Two cross supports carry a small diesel engine on a welded frame. The engine must slide to tension its belts.

Datum: machine centreline, at the engine screws' nominal position, on top of the rails.

- Rails: two steel box tubes running fore and aft, tops level, each from 70 to 130 mm off centre. The support is welded to them.
- Engine: flat feet, with M14 screws 45 mm each side of centre. Washers of 36 mm diameter sit underneath.
- Travel: 10 mm back and 26 mm forward.
- On one support, a jacking plate stands against the rear edge, 37 mm behind the datum. It takes the belts' pull.
- Load: 230 kg of engine on four screws, with shocks of three times its weight.
- Oil, damp and vibration under a hood.
- Two per machine, 400 a year.

The screws stand between the rails, 25 mm from their inner faces, so the support is a short bridge. A flat S235 plate, laser-cut, needs no bending or machining.

Each screw takes 230 × 9.81 × 3/4 = 1.7 kN. That bends the plate with 42 Nm. The weakest section is across a slot, where 38.5 mm of the 90 mm depth remains. At 12 mm thick the stress there is 46 MPa, which leaves room for fatigue.

The slots are 15.5 mm wide for M14 and run from 10 mm behind the datum to 26 mm ahead. About 19 mm of plate closes each end. The plate is 236 mm long, so it stops 12 mm short of the rails' outer faces and leaves a ledge for the weld. The rear edge is straight, 37 mm back, to meet the jacking plate. Corners have an 8 mm radius.

The part in CadQuery (millimetres):

```python
"""Engine bed."""

import cadquery as cq

SIDES = (-1, 1)  # left, right
CLEAR = {3: 3.4, 4: 4.5, 5: 5.5, 6: 6.6, 8: 9, 10: 11, 12: 13.5, 14: 15.5, 16: 17.5, 20: 22}

BED_T = 12
BED_Y = (-37, 53)

bed = (
    cq.Workplane("XY", origin=(0, BED_Y[0], 0))
    .box(2 * 118, BED_Y[1] - BED_Y[0], BED_T, centered=(True, False, False))
    .edges("|Z")
    .fillet(8)
)

slots = (
    cq.Workplane("XY")
    .pushPoints([(s * 45, (-10 + 26) / 2) for s in SIDES])
    .slot2D(26 + 10 + CLEAR[14], CLEAR[14], 90)  # new belts are taut with the screws 11 ahead of the datum
    .extrude(BED_T)
)

result = bed.cut(slots)
```
